The lifting screw of a dispensing head is driven by a NEMA 23 motor (38.1 mm pilot, 47.14 mm bolt square, M5) that stands shaft down inside the housing, and this part holds it. The screw's axis runs 38.5 mm in front of a flat seat on the housing's back wall. Two M4 screws come through 4.5 mm holes in that wall, 14 mm to each side of the axis and 4 mm below the motor's face. The coupling on the shaft ends 8.5 mm below that face. A moving frame passes on both sides and leaves 66 mm of width; the front cover is 68.5 mm from the seat. The motor weighs 0.9 kg and gives up to 1.2 N m. Sixty are needed each year.

Motor and screw must share one line, so the part is a single plate standing on the seat, without a joint of its own that could shift. On the seat, the wall's 4.5 holes let it slide 0.25 to either side, so its two M4 screws are tightened last, when the motor is coupled and stands in line with the screw. Milled 6061 gives a square foot and an accurate bore in a small batch.

The coupling leaves 8.5 under the motor, and the plate takes 8 of it. It is 57 wide, just over the motor's own 56.4, which leaves 4.5 to the moving frame on each side. At 67.5 high it stays 1 behind the cover.

A register of 38.2 centres the motor's pilot, 38.5 above the foot, and four M5 threads hold the flange. Two M4 threads, 10 deep, go into the foot; their drilled ends stop about 7 short of the register's lowest point. The motor's 1.2 N m over their 28 mm spacing loads them with only 43 N each way. Its weight hangs 38.5 in front of the seat, and the 8 thick foot gives the screws a lever of only 4 against it, which adds about 42 N to each. The 85 N together are little beside the 2000 N or more with which an M4 screw clamps. The plate is anodised.

CAD program (FreeCAD, mm):

```python
"""Z motor plate, drawn where it stands in the housing: x across, y up along the screw, z to the front.

The seat is at z = 7.5, the screw's axis at x = 0 and z = 46, and the motor's face at y = 207.
"""

import FreeCAD as App
import Part
from FreeCAD import Vector

DOWN = Vector(0, 0, -1)
BACK = Vector(0, 1, 0)
SIDES = (-1, 1)
PITCH = {3: 0.5, 4: 0.7, 5: 0.8, 6: 1, 8: 1.25, 12: 1.75}
TAP_DRILL = {3: 2.5, 4: 3.3, 5: 4.2, 6: 5, 8: 6.8, 12: 10.2}
LEAD_IN = 0.5
RAIL_Z = 7.5
MOTOR_PITCH = 47.14
MOTOR_PILOT = 38.1
MOTOR_HOLES = [(a * MOTOR_PITCH / 2, b * MOTOR_PITCH / 2) for a in SIDES for b in SIDES]
Z_DEPTH = 76
SCREW_Z = 46
SUPPORT_W = 57
Z_MOTOR_Y, MOTOR_PLATE_T, MOTOR_PLATE_SCREW_X = 207, 8, 14


def drill(shape, points, way, d, depth):
    """Holes from the points into the part, against way."""
    for p in points:
        shape = shape.cut(Part.makeCylinder(d / 2, depth, p, -way))
    return shape


def tap(shape, points, way, m, depth):
    """Blind tapped holes, drilled three pitches deeper."""
    shape = drill(shape, points, way, m, depth)
    return drill(shape, points, way, TAP_DRILL[m], depth + 3 * PITCH[m])


def seat(shape, points, way, d, depth):
    """Bores with a lead-in."""
    shape = drill(shape, points, way, d, depth)
    for p in points:
        shape = shape.cut(Part.makeCone(d / 2, d / 2 + LEAD_IN, LEAD_IN, p - way * LEAD_IN, way))
    return shape


Z_BACK_SCREWS = [Vector(s * MOTOR_PLATE_SCREW_X, Z_MOTOR_Y - MOTOR_PLATE_T / 2, RAIL_Z) for s in SIDES]

plate = Part.makeBox(SUPPORT_W, MOTOR_PLATE_T, Z_DEPTH - 1 - RAIL_Z,
                     Vector(-SUPPORT_W / 2, Z_MOTOR_Y - MOTOR_PLATE_T, RAIL_Z))
plate = seat(plate, [Vector(0, Z_MOTOR_Y, SCREW_Z)], BACK, MOTOR_PILOT + 0.1, MOTOR_PLATE_T)
plate = drill(plate, [Vector(x, Z_MOTOR_Y, SCREW_Z + z) for x, z in MOTOR_HOLES], BACK, 5, MOTOR_PLATE_T)
plate = tap(plate, Z_BACK_SCREWS, DOWN, 4, 10)

result = plate
Part.show(result)
```
